Design the link between a robot's shoulder (J2) and elbow (J3). It bolts to both reducers' output faces, from the same side. Datum: J2's axis and output face; "out" is away from the reducer.

- J2 output: Ø150, eight M10 on Ø116.
- J3 output: axis 560 up, face 22 further in; Ø104, eight M8 on Ø76.
- Both outputs are open in the middle and hold grease. Their O-rings, Ø95 and Ø60 inside, seal on the link, which needs an M10 × 1 drain on each axis.
- A Ø39 cable conduit swings at both joints. It must run inside the link and be clipped at 260 up, where a hand must reach it. The clip's M6 screw stands 30 beside the conduit's middle.
- Urethane stop pads sit back to back, 28 apart, front and rear: 46 × 30 × 8 at 151 up and 10.5 out; 44 × 22 × 8 at 457 up and 14.5 in. Their screws, M5, are 28 apart; at J2 they pass through the link from the rear into two Ø9 bushes, 12 long, on the front pad. J2's pads meet blocks on the shoulder that reach 17 out, beyond 120 from its axis.

Peak torques are 1,380 N m at J2, 412 at J3, and 900 twisting the link. Keep it light. Indoors; 1,000 a year.

Twist calls for a closed tube, and the conduit needs a hollow one. A356, sand cast round a long core, gives both at low weight. The foundry supplies it in T6.

Between the joints the arm steps outward and becomes a box about 67 × 114 with 9 mm walls. Where it is closed, 900 N m gives about 900,000 / (2 × 5,700 × 9) = 9 MPa. A window of 74 × 110 with round ends, under a sheet cover on eight M4 screws, gives access to the clip; stress there must be measured.

The conduit enters and leaves through troughs 104 and 86 wide, whose corners have 20 radii. They open the tube. The lower one is the weaker: a floor 132 × 16 and two walls 53 × 14 remain, and 900 N m gives up to 3 × 900,000 × 16 / (132 × 16³ + 2 × 53 × 14³) = 52 MPa, where A356-T6 yields in shear at about 95. But this peak can come back, reversed, with every swing, and over many millions of swings the casting bears only about 0.58 × 60 = 35. The closed tube and the hub on either side relieve the short open piece by an amount not worked out here, so stress must be measured at this trough too. Solid hubs, Ø172 and Ø124, meet the reducers. At J2 each M10 must clamp 1,380 / (0.058 × 8 × 0.15) = 20 kN, and washers spread this on the aluminium. Cast lugs, 28 thick, carry the stop pads. Only seats, faces and holes are machined.

CAD program (CadQuery, mm):

```python
"""Upper arm. The origin is on J2's axis, 95 inward of its output face; -x is out, z is up the arm and -y is forward."""

import math
import cadquery as cq

UPPER_ARM = 560
PITCH = {4: 0.7, 5: 0.8, 6: 1, 10: 1.5}
CLEARANCE = {8: 9, 10: 11}
DRAFT = 1.5
LEAD_IN = 0.5
PILOT_PLAY = 0.15  # round a reducer, where no gear is aligned by the bore

CLIP_BAND = 2
J2_REDUCER = dict(output=150, output_z=33, output_pcd=116, output_bolts=8, output_screw=10)
J3_REDUCER = dict(output=104, output_z=25, output_pcd=76, output_bolts=8, output_screw=8)
PILOT = 3  # how far an output enters the link that it carries
J2_SEAT = -62
CONDUIT = 39
BUFFER_PITCH = 28  # of a buffer's two screws
STOP_LUG = 28
BUFFER_BUSH = 9
ARM_ROWS = [(-45, -130, -98, 62, 5), (-15, -139, -97, 78, 5), (12, -149, -97, 80, 5), (42, -164, -98, 77, 5), (75, -183, -103, 71, 6),
            (105, -190, -121, 66, 6), (150, -191, -124, 62, 6), (260, -191, -124, 57, 6), (370, -191, -123, 54, 6), (420, -190, -113, 53, 6),
            (462, -170, -101, 53, 6), (500, -132, -86, 54, 5), (540, -107, -76, 55, 5), (575, -97, -77, 50, 5)]
ARM_WALL, ARM_ROOM_FULLNESS = 9, 5  # the hollow is rounder than the skin, so that the wall doesn't thin at the corners
J2_HUB, J2_HUB_OUT, J3_HUB, J3_HUB_OUT = 172, -133, 124, -98
J3_SEAT = -48
J2_OUTPUT, J3_OUTPUT = J2_SEAT - J2_REDUCER["output_z"], J3_SEAT - J3_REDUCER["output_z"]
ARM_COVER_FACE, ARM_COVER_Z, ARM_COVER_LENGTH, ARM_COVER_WIDTH = -192, 260, 290, 88
ARM_COVER_SCREWS = [(y, ARM_COVER_Z + z) for y in (-30, 30) for z in (-130, -68, 68, 130)]
CLIP_Z, CLIP_FACE, CLIP_EAR = 260, -139, 30  # one clip holds the conduit at the middle of the arm, and leaves each joint half of it to bend
CLIP_PAD_Y, CLIP_PAD_SIZE = 19, (66, 22, 6)  # runs into the rear wall, and keeps the clip's thread blind: middle; length, width, corner
MOUTH_FLOOR = -137
CONDUIT_X = MOUTH_FLOOR - CONDUIT / 2 - CLIP_BAND
ARM_MOUTHS = [(108, -1, 104), (412, 1, 86)]  # where the conduit comes out on the arm's outer side: place, way, width
ARM_MOUTH_CORNER = 20  # radius of a mouth's floor and of the ends of its lip
ARM_WINDOW = (74, 110, 36)  # under the cover, to reach the clip: width, length, radius of its round ends
BUFFER_SEATS = {"J2": (-105.5, -STOP_LUG / 2, 151), "J3": (-80.5, -STOP_LUG / 2, 457)}


def panel(plane, centre, length, width, radius, height):
    """A block with rounded corners that stands on the plane."""
    block = cq.Workplane(plane, origin=centre).rect(length, width).extrude(height)
    return block.edges("|X" if plane == "YZ" else "|Z").fillet(radius)


def seat(x, z, d, height):
    """An H7 bore with its lead-in."""
    r = d / 2
    points = [(0, 0), (0, r), (height - LEAD_IN, r), (height, r + LEAD_IN), (height, 0)]
    return cq.Workplane("XY", origin=(x, 0, z)).polyline(points).close().revolve(360, (0, 0, 0), (1, 0, 0))


def drilled(spots, d, depth, head, sunk):
    """Screw holes; the spots are where the screw heads bear."""
    return spots.circle(d / 2).extrude(depth).union(spots.circle(head / 2).extrude(-sunk))


def tapped(spots, m, depth, drill=0, fine=0):
    pitch = fine or PITCH[m]
    core = spots.circle((m - pitch) / 2).extrude(drill or depth + 3 * pitch)
    return spots.circle(m / 2).extrude(depth).union(core)


def section(z, x0, x1, y, power):
    """A full, rounded outline across Z whose halves lean in from the parting at y = 0."""
    x, half, edges = (x0 + x1) / 2, (x1 - x0) / 2, []
    lean = math.tan(math.radians(DRAFT)) * y
    turns = [k * math.pi / 400 for k in range(401)]
    rise = [abs(math.sin(t)) ** (2 / power) if 0 < k < 400 else 0 for k, t in enumerate(turns)]
    for high in (y, -y):
        fine = [cq.Vector(x + (half - lean * r) * math.copysign(abs(math.cos(t)) ** (2 / power), math.cos(t)), high * r, z)
                for t, r in zip(turns, rise)]
        run = [0]
        for a, b in zip(fine, fine[1:]):
            run.append(run[-1] + (b - a).Length)
        points = [fine[0]]
        for k in range(1, 16):
            s = run[-1] * k / 16
            i = max(j for j in range(400) if run[j] <= s)
            points.append(fine[i] + (fine[i + 1] - fine[i]) * ((s - run[i]) / (run[i + 1] - run[i])))
        points.append(fine[-1])
        ways = [cq.Vector(-lean, way * high, 0).normalized() * (run[-1] / 16) for way in (1, -1)]
        edges.append(cq.Edge.makeSpline(points, tangents=ways, parameters=list(range(17)), scale=False))
    return cq.Wire.assembleEdges(edges)


def sculpted(rows, count=24):
    """A smooth body up the arm through the rows, lofted at even steps so that it doesn't bulge."""
    steps = [b[0] - a[0] for a, b in zip(rows, rows[1:])]
    rates = [[(v - u) / h for u, v in zip(a, b)] for a, b, h in zip(rows, rows[1:], steps)]
    slopes = [rates[0], *([2 * p * q / (p + q) if p * q > 0 else 0 for p, q in zip(a, b)] for a, b in zip(rates, rates[1:])), rates[-1]]
    wires = []
    for i in range(count):
        s, k = i * sum(steps) / (count - 1), 0
        while k < len(steps) - 1 and s > steps[k]:
            s, k = s - steps[k], k + 1
        t, h = s / steps[k], steps[k]
        wires.append(section(*[(1 + 2 * t) * (1 - t) ** 2 * a + t * (1 - t) ** 2 * h * p + t * t * (3 - 2 * t) * b + t * t * (t - 1) * h * q
                               for a, b, p, q in zip(rows[k], rows[k + 1], slopes[k], slopes[k + 1])]))
    return cq.Workplane(obj=cq.Solid.makeLoft(wires))


def drafted(points, half):
    """A lug or pad that stands across the parting, through (x, z) points."""
    middle = cq.Wire.makePolygon([(x, 0, z) for x, z in points], close=True)
    end = middle.offset2D(-half * math.tan(math.radians(2)), "intersection")[0]
    front, rear = [cq.Solid.makeLoft([middle, end.moved(cq.Location((0, y, 0)))]) for y in (-half, half)]
    return cq.Workplane(obj=front).union(cq.Workplane(obj=rear))


def arm_hub(z, d, out, face):
    return (
        cq.Workplane("YZ", origin=(out - 0.5, 0, z))
        .circle(d / 2)
        .extrude(face - out + 1.5)
        .faces("<X")
        .edges()
        .fillet(9)
        .intersect(drafted([(out, z - d), (face, z - d), (face, z + d), (out, z + d)], d / 2 + 1))
    )


def arm_skin():
    skin = sculpted(ARM_ROWS, 32)
    for z, d, out, face in ((0, J2_HUB, J2_HUB_OUT, J2_OUTPUT + PILOT), (UPPER_ARM, J3_HUB, J3_HUB_OUT, J3_OUTPUT + PILOT)):
        skin = skin.union(arm_hub(z, d, out - 2, face + 5))
    top, bottom = ARM_COVER_Z + ARM_COVER_LENGTH / 2 + 3, ARM_COVER_Z - ARM_COVER_LENGTH / 2 - 3
    boss = (
        cq.Sketch()
        .polygon([(-130, 0), (-130, 15), (-94, 15), (-93, 0), (-130, 0)])
        .vertices(">Y and (not <X)")
        .fillet(3)
    )
    return (
        skin
        .union(drafted([(ARM_COVER_FACE - 3.5, bottom), (-170, bottom), (-170, top), (ARM_COVER_FACE - 3.5, top)], ARM_COVER_WIDTH / 2))
        .union(drafted([(-130, 126), (-89, 126), (-89, 176), (-130, 176)], STOP_LUG / 2))  # J2 stop lug
        .union(cq.Workplane("XY", origin=(0, 0, 106)).placeSketch(boss).revolve(360, (0, 0, 0), (1, 0, 0)))  # round boss under it
        .union(drafted([(-125, 428), (-68.5, 428), (-68.5, 479), (-71, 481), (-71, 505), (-110, 505)], STOP_LUG / 2))  # J3 stop lug
        .union(drafted([(-110, 488), (-81, 488), (-81, 508), (-110, 508)], 64))  # J3 zero marks
        .union(drafted([(-131, -88), (-98, -88), (-98, -50), (-131, -50)], 44))  # J2 zero pad
    )


def arm_mouth(z, way, width):
    """A wide trough in which the conduit swings; the wall that bridges it ends in a round lip."""
    side = [(MOUTH_FLOOR, -24), (-180, -24), (-180, 0), (-205, 0), (-205, 140), (MOUTH_FLOOR, 140)]
    return (
        cq.Workplane("XZ", origin=(0, width / 2, 0))
        .polyline([(x, z + way * along) for x, along in side])
        .close()
        .extrude(width)
        .edges(cq.selectors.NearestToPointSelector((-180, 0, z)))
        .fillet(10)
        .edges("|Z and >X")
        .fillet(ARM_MOUTH_CORNER)
        .edges("|Z")
        .filter(lambda e: abs(e.Center().x + 180) < 1)
        .fillet(ARM_MOUTH_CORNER)
    )


def arm_room():
    room = sculpted([(z, x0 + ARM_WALL, x1 - ARM_WALL, y - ARM_WALL, ARM_ROOM_FULLNESS) for z, x0, x1, y, n in ARM_ROWS[5:10]], 12)
    room = room.union(panel("XY", (CONDUIT_X - 0.5, 0, -30), 46, 58, 16, 560))  # way of the conduit
    for z, way, width in ARM_MOUTHS:
        room = room.union(arm_mouth(z, way, width))
    return (
        room
        .union(panel("YZ", (-175, 0, CLIP_Z), *ARM_WINDOW, -30))
        .cut(panel("YZ", (CLIP_FACE, CLIP_PAD_Y, CLIP_Z), *CLIP_PAD_SIZE, 12))
    )


arm = arm_skin().cut(arm_room())

# hub faces and output seats
for z, hub, output, reducer in ((0, J2_HUB, J2_OUTPUT, J2_REDUCER), (UPPER_ARM, J3_HUB, J3_OUTPUT, J3_REDUCER)):
    arm = arm.cut(cq.Workplane("YZ", origin=(output + PILOT, 0, z)).circle(hub / 2 + 10).extrude(5))
    arm = arm.cut(seat(output, z, reducer["output"] + PILOT_PLAY, PILOT))

# output screw holes
for z, output, reducer, depth, head, sunk in ((0, J2_OUTPUT, J2_REDUCER, 23, 21, 64), (UPPER_ARM, J3_OUTPUT, J3_REDUCER, 16, 17, 36)):
    spots = cq.Workplane("YZ", origin=(output - depth, 0, z)).polarArray(reducer["output_pcd"] / 2, 0, 360, reducer["output_bolts"])
    arm = arm.cut(drilled(spots, CLEARANCE[reducer["output_screw"]], depth, head, sunk))

# grease drains and their faces
for z, out, sunk, drill in ((0, J2_HUB_OUT, 16, 40), (UPPER_ARM, J3_HUB_OUT, 8, 27)):
    drain = cq.Workplane("YZ", origin=(out, 0, z))
    arm = arm.cut(drain.circle(9).extrude(-sunk))
    arm = arm.cut(tapped(drain, 10, 10, drill, 1))

# cover face and threads
arm = arm.cut(panel("YZ", (ARM_COVER_FACE, 0, ARM_COVER_Z), ARM_COVER_WIDTH + 24, ARM_COVER_LENGTH + 24, 25, -4))
arm = arm.cut(tapped(cq.Workplane("YZ", origin=(ARM_COVER_FACE, 0, 0)).pushPoints(ARM_COVER_SCREWS), 4, 14))

# clip thread
arm = arm.cut(tapped(cq.Workplane("YZ", origin=(CLIP_FACE, CLIP_EAR, CLIP_Z)), 6, 9.5, 11))

# buffer holes and threads
buffer_screws = [(-BUFFER_PITCH / 2, 0), (BUFFER_PITCH / 2, 0)]
arm = arm.cut(cq.Workplane("ZX", origin=BUFFER_SEATS["J2"]).pushPoints(buffer_screws).circle((BUFFER_BUSH + 0.5) / 2).extrude(STOP_LUG))
arm = arm.cut(tapped(cq.Workplane("ZX", origin=BUFFER_SEATS["J3"]).pushPoints(buffer_screws), 5, STOP_LUG + 2))

# spare thread, for the clip of a tool's line
arm = arm.cut(tapped(cq.Workplane("ZX", origin=(-135, -53.5, 457)), 5, 10))

result = arm
```
